This toothed cup is the flexing gear of a 30:1 strain wave reducer. Heights are from its open mouth; 1,500 a year.

- Inside the mouth: a flexible bearing, 28 mm outside, from 0 to 5 mm, balls at 2.5 mm. It springs the wall out 0.42 mm on one axis and in 0.42 mm on the other.
- Fixed ring: 62 teeth, module 0.5, 25 degrees, from −0.5 to 4.5 mm. Its gaps are 0.88 mm wide at the 29.5 mm tip circle, 0.485 at 30.1 and 0.2 at 30.9. Beyond it the bore is 32 mm.
- Base: seats at 17 mm on a cap with a 7.98 mm pilot, 0.9 mm high. An 18 mm disc clamps it from inside with six M3 screws on a 12.5 mm circle from 30 degrees. Two 2 mm dowels on 13.5 mm, at 0 and 180 degrees, only clock it.
- Torque 2.5 N m rated, 6 N m peak; 2,000 hours at 1,000 rpm.

The wall bends twice per input turn, so fatigue rules. The cup is turned from 42CrMo4 bar tempered to 40 HRC, hobbed with 60 teeth and shot peened.

Bending grows with thickness. A smooth 0.2 mm rim sees 210,000 × 0.1 × 3 × 0.42 / 14.1² = 133 MPa, and I expect more than twice that at the tooth roots, which are rounded to 0.2 mm. Torque needs little wall: 6 N m makes 27 MPa of shear in the 0.18 mm tube. The diaphragm is 0.2 mm, with rounded corners at tube and boss.

Tips on 29.75 mm engage 0.55 mm on the long axis and clear 0.3 mm on the short one. The mouth flares, so the hob sinks deeper on each side of the balls and the flanks bear in mid-face. Over the first 2 mm the teeth run out to their roots, which spares the free edge.

The 17 mm boss gives the screws 1 mm to clamp. Fatigue life has to be tested.

The part in build123d (millimetres):

```python
"""Flexspline. Round, as it is made and as it lies free."""

import math
from build123d import *

SINK = 0.1  # chamfer of the centre bore; also what the tooth gap's cut adds to the tip diameter, to run clear
DOWEL_FREE_D = 2.1  # in cap and cup: their pilots centre them, and the dowels only clock them
MODULE, PRESSURE_ANGLE = 0.5, 25
CUP_TEETH = 60
CUP_SHIFT, CUP_THINNING, CUP_ROOT_R, CUP_TIP_D = -0.35, 0.48, 0.2, 29.75
CUP_ROOT_D = MODULE * (CUP_TEETH - 2.5 + 2 * CUP_SHIFT)
MOUTH_RELIEF, HEEL_RELIEF = 0.05, 0.015
RING_FACE = 5
CUP_BORE = 28
CUP_L = 17
CUP_INSET = 0.5
CUP_WALL, DIAPHRAGM = 0.18, 0.2
TUBE_D = CUP_BORE + 2 * CUP_WALL
BAND_L, BAND_RAMP = 7.5, 2.5
MOUTH_RAMP = 2  # the flare twists the teeth; they run out to their root circle, and so spare the rim's free edge
CUP_BOSS_D, CUP_BOSS_H = 17, 1
CUP_KNEE_R, CUP_BOSS_R = 0.6, 0.5
CUP_PCD, CUP_SCREWS, CUP_SCREW_ANGLE = 12.5, 6, 30
CUP_HOLE_D = 3.2
CUP_DOWEL_PCD = 13.5
FLEX_W = 5
HUB_BORE = 8
CUP_FLOOR = CUP_L - CUP_BOSS_H
CUP_BACK = CUP_FLOOR + DIAPHRAGM
BALL_Z = FLEX_W / 2
MESH_L = RING_FACE - CUP_INSET


def polar(d, angle):
    """The point at that angle on a circle of diameter d."""
    return d / 2 * math.cos(math.radians(angle)), d / 2 * math.sin(math.radians(angle))


def circle_of(d, count, start=0):
    return [polar(d, start + k * 360 / count) for k in range(count)]


CUP_PATTERN = circle_of(CUP_PCD, CUP_SCREWS, CUP_SCREW_ANGLE)
CUP_DOWELS = circle_of(CUP_DOWEL_PCD, 2)


def half_section(*corners):
    """The sketch of a turned piece, from (diameter, z) corners."""
    with BuildSketch(Plane.XZ) as sketch:
        with BuildLine():
            Polyline([(d / 2, z) for d, z in corners], close=True)
        make_face()
    return sketch.sketch


def rims(part, *corners):
    """The round edges about the axis at these (diameter, z) corners."""
    return [e for e in part.edges().filter_by(GeomType.CIRCLE) for d, z in corners
            if abs(e.radius - d / 2) < 1e-4 and (e.arc_center - Vector(0, 0, z)).length < 1e-4]


def at(points, z):
    return [(x, y, z) for x, y in points]


def cup_gap(sink=0):
    """One involute tooth gap of the flexspline, on +x, with the hob sunk by so much."""
    pitch_d, pressure, root_d = MODULE * CUP_TEETH, math.radians(PRESSURE_ANGLE), CUP_ROOT_D - 2 * sink
    width = MODULE * math.pi / 2 + 2 * (sink - MODULE * CUP_SHIFT) * math.tan(pressure) + CUP_THINNING

    def half_angle(d):
        roll = math.acos(pitch_d * math.cos(pressure) / d)
        return math.degrees(width / pitch_d + math.tan(roll) - roll - math.tan(pressure) + pressure)

    flank = root_d, (root_d + CUP_TIP_D) / 2, CUP_TIP_D + SINK
    left, right = ([polar(d, side * half_angle(d)) for d in flank] for side in (1, -1))
    with BuildSketch() as sketch:
        with BuildLine():
            ThreePointArc(left)
            Line(left[-1], right[-1])
            ThreePointArc(right)
            Line(right[0], left[0])
        make_face()
        fillet(sketch.vertices().sort_by(Axis.X)[:2], CUP_ROOT_R)
    return sketch.sketch


def cup_groove():
    """A tooth gap along the whole band, relieved on each side of the balls."""
    stations = (0, MOUTH_RELIEF), (BALL_Z, 0), (MESH_L, HEEL_RELIEF), (BAND_L + BAND_RAMP, HEEL_RELIEF)
    with BuildPart() as groove:
        loft([Pos(0, 0, z) * cup_gap(sink) for z, sink in stations], ruled=True)
    return groove.part


with BuildPart() as cup:
    revolve(half_section((CUP_BORE, 0), (CUP_ROOT_D, 0), (CUP_TIP_D, MOUTH_RAMP), (CUP_TIP_D, BAND_L), (TUBE_D, BAND_L + BAND_RAMP),
                         (TUBE_D, CUP_BACK), (CUP_BOSS_D, CUP_BACK), (CUP_BOSS_D, CUP_L), (HUB_BORE, CUP_L), (HUB_BORE, CUP_FLOOR),
                         (CUP_BORE, CUP_FLOOR)), Axis.Z)
    fillet(rims(cup, (CUP_BORE, CUP_FLOOR)), CUP_KNEE_R)
    fillet(rims(cup, (TUBE_D, CUP_BACK)), CUP_KNEE_R + CUP_WALL)
    fillet(rims(cup, (CUP_BOSS_D, CUP_BACK)), CUP_BOSS_R)
    chamfer(rims(cup, (HUB_BORE, CUP_L)), SINK)
    with PolarLocations(0, CUP_TEETH):
        add(cup_groove(), mode=Mode.SUBTRACT)
    with Locations(at(CUP_PATTERN, CUP_L)):
        Hole(CUP_HOLE_D / 2)
    with Locations(at(CUP_DOWELS, CUP_L)):
        Hole(DOWEL_FREE_D / 2)

result = cup.part
```
